- Job: main spring of a prosthetic foot, from ankle to toe.
- Datum: ankle centre, 136 mm above the sole; distances are ahead or behind, and below.
- Ankle adapter: a flat facing backward, 2 mm behind the datum, reaching 41 mm below it. Two M8 threads lie 9 and 32 mm below. The flat begins at the datum's height, under a shoulder, and that top corner has a 4 mm root radius.
- Heel leaf: lies under this part for 44 mm, starting 33 mm ahead and 104 mm below and running forward at 13° downward. Two M6 threads in it lie 16 and 33 mm along that line.
- Load: 1,470 N upward, 134 mm ahead, 127 mm below and 15 mm to the outer side, at each step for 3 million steps. Earlier in each step the heel leaf brings in 1,470 N upward from its end, 34 mm behind and 115 mm below.
- Room: a foot shell whose toes end 207 mm ahead; its ankle opening is 57 mm wide.
- Damp and sweat. 1,500 a year. No composite lay-up is available.

With laminate ruled out, 7075-T6 gives a lighter leaf than steel. Forging forms the curve and taper in one piece, with 3° of draft on the sides; the holes are drilled afterwards. Sweat pits bare 7075-T6, and pits start cracks, so the leaf is painted after drilling, inside the holes too.

The leaf runs down the adapter's flat, turns 77° on a 65 mm radius, slopes to the ball and levels out at the toe. At the foot of the shank it is 15 mm thick and 50 mm wide: 1,470 N x 143 mm / 1,875 mm³ = 112 MPa. In the middle of the bend it is about 119 MPa. From there it thins from 13 to 7 mm as the lever shortens, and ends 6 mm thick and 56 mm wide. The toe load's sideways offset adds about 4 MPa at the shank's edge.

The heel load bends the leaf the other way: at the end of the bend by up to 1,470 N x 69 mm / 1,465 mm³ = 69 MPa, where the toe load gives 99 MPa. The weakest spot is the lower rim of the first M6 hole. There the toe load gives 1,470 N x 84 mm / 1,080 mm³ = 114 MPa on the net section, and the hole raises it about 2.2 times, to some 250 MPa. That is about all that 7075-T6 bears in the long run, even dry, so sample leaves must stand 3 million steps under both loads before anyone wears one.

A 4 mm chamfer at the top clears the adapter's root radius. The M6 heads are countersunk in the upper face, which the toe load presses together, so the larger cut stays out of the side that is pulled hardest; the heel load pulls the upper face less. The toe's corners are rounded, about 10 mm across and 13 mm along at the lower face, and less toward the upper one.

The model, in CadQuery:

```python
"""Keel spring. The origin lies on the sole, straight below the ankle centre; x points backward and z up."""

import math
import cadquery as cq


def tan(degrees):
    return math.tan(math.radians(degrees))


CLEAR = {1.6: 1.8, 2: 2.2, 3: 3.4, 4: 4.5, 5: 5.5, 6: 6.6, 8: 8.5, 12: 13}  # clearance holes
SINK = {4: 9.4, 6: 14, 8: 18, 12: 27.2}  # countersinks for ISO 10642 heads
LEAD = 0.5  # how far the countersinks run on above the leaf, and the plan past its upper end
BOND = 0.1  # a little more length for the plan at both ends
FORGE_DRAFT = 3
ANKLE_Z = 136  # height of the ankle centre above the sole
SHANK_X = 2
SHANK_BOLT = 8
SHANK_BOLTS = (-9, -32)
SHANK_R = 4  # root of the keel's seat, which the toe load pulls open at each step; the keel's edge is chamfered to clear it
KEEL_PATH = [41, (65, 77), 94, (80, 13), 12]  # along its back: straights, and bends by radius and angle
KEEL_T, KEEL_W = [15, 15, 13, 7, 6, 6], [32, 50, 52, 56, 56, 56]
HEEL_BOLT = 6
HEEL_BOLTS = (16, 33)
LEAF_R = 14  # toe corners in the plan, before the draft narrows them
FLIP = cq.Location((0, 0, 0), (1, 0, 0), 180)


def pos(x, y, z):
    return cq.Location((x, y, z))


def turn(angle):
    return cq.Location((0, 0, 0), (0, 1, 0), angle)


def countersunk(d, depth):
    """A screw's clearance hole from z = 0 downward; its cone runs on above a face that slopes."""
    r, mouth = CLEAR[d] / 2, SINK[d] / 2 + LEAD
    return (
        cq.Workplane("XZ")
        .polyline([(0, -depth), (r, -depth), (r, LEAD - (mouth - r)), (mouth, LEAD), (0, LEAD)])
        .close()
        .revolve(360, (0, 0, 0), (0, 1, 0))
    )


def leaf_stations(start, path):
    """A frame on the back of a leaf at each end of its straights and bends: x along it, z out of it."""
    stations = [start]
    for step in path:
        if isinstance(step, tuple):
            stations.append(stations[-1] * pos(0, 0, -step[0]) * turn(step[1]) * pos(0, 0, step[0]))
        else:
            stations.append(stations[-1] * pos(step, 0, 0))
    return stations


def leaf_points(stations, depths):
    """The points that lie so deep under a leaf's back, from the side."""
    places = [(station * pos(0, 0, -depth)).toTuple()[0] for station, depth in zip(stations, depths)]
    return [(x, z) for x, _, z in places]


def leaf_die(stations, path):
    """A plane through the leaf's tip, square to the press's stroke."""
    return stations[-1] * turn(-sum(angle for _, angle in path[1::2]) / 2)


def leaf_plan(edge, inset):
    """The leaf's outline in the press, drawn in all round by inset."""
    lines = []  # slope and offset of each length of the side
    for (x0, y0), (x1, y1) in zip(edge, edge[1:]):
        slope = (y1 - y0) / (x1 - x0)
        lines.append((slope, y0 - slope * x0 - inset * math.hypot(1, slope)))
    xs = [edge[0][0] + inset]
    xs += [(c0 - c1) / (m1 - m0) for (m0, c0), (m1, c1) in zip(lines, lines[1:])]
    xs.append(edge[-1][0] - inset)
    side = [(x, m * x + c) for x, (m, c) in zip(xs, [*lines, lines[-1]])]
    points = [(x, -y) for x, y in side] + side[::-1]
    return cq.Sketch().polygon([*points, points[0]]).vertices(">X").fillet(LEAF_R - inset)


def leaf(stations, path, thicknesses, widths):
    """A forged strip that tapers as its bending moment does. It is parted on its back, and its sides have draft."""
    die, height = leaf_die(stations, path), 1.5 * max(widths)
    places = [(die.inverse * station).toTuple()[0] for station in stations]
    edge = [(x, width / 2 + (height - z) * tan(FORGE_DRAFT)) for (x, _, z), width in zip(places, widths)]
    beyond = height * tan(FORGE_DRAFT) + BOND
    edge = [(edge[0][0] - beyond - LEAD, edge[0][1]), *edge[1:3], (beyond, edge[-1][1])]

    back, face = leaf_points(stations, [0] * len(stations)), leaf_points(stations, thicknesses)
    strip = cq.Workplane("XZ").moveTo(*back[0])
    for point, step in zip(back[1:], path):
        if isinstance(step, tuple):
            strip = strip.radiusArc(point, step[0])
        else:
            strip = strip.lineTo(*point)
    strip = strip.lineTo(*face[-1])
    for point, step, depth in reversed(list(zip(face, path, thicknesses))):
        if isinstance(step, tuple):
            strip = strip.radiusArc(point, depth - step[0])
        else:
            strip = strip.lineTo(*point)
    strip = strip.close().extrude(max(widths), both=True)

    stroke = height + 2 * max(thicknesses)
    plan = (
        cq.Workplane(cq.Plane(die * pos(0, 0, height)))
        .placeSketch(
            leaf_plan(edge, 0),
            leaf_plan(edge, stroke * tan(FORGE_DRAFT)).moved(pos(0, 0, -stroke)),
        )
        .loft(ruled=True)
    )
    return strip.intersect(plan)


KEEL = leaf_stations(pos(SHANK_X + KEEL_T[0], 0, ANKLE_Z) * turn(90), KEEL_PATH)
HEEL_SEATS = [
    KEEL[2] * pos(along, 0, (KEEL_T[2] - KEEL_T[3]) * along / KEEL_PATH[2] - KEEL_T[2]) * FLIP
    for along in HEEL_BOLTS
]


def keel_leaf():
    return (
        leaf(KEEL, KEEL_PATH, KEEL_T, KEEL_W)
        .edges(cq.selectors.NearestToPointSelector((SHANK_X, 0, ANKLE_Z)))
        .chamfer(SHANK_R)
    )


shank_holes = (
    cq.Workplane("YZ", origin=(SHANK_X + KEEL_T[0], 0, ANKLE_Z))
    .pushPoints([(0, z) for z in SHANK_BOLTS])
    .circle(CLEAR[SHANK_BOLT] / 2)
    .extrude(1.5 * KEEL_T[0], both=True)
)
keel = keel_leaf().cut(shank_holes)
for seat in HEEL_SEATS:
    keel = keel.cut(countersunk(HEEL_BOLT, KEEL_T[0]).val().moved(seat))  # on the side that the toe load presses together

result = keel
```
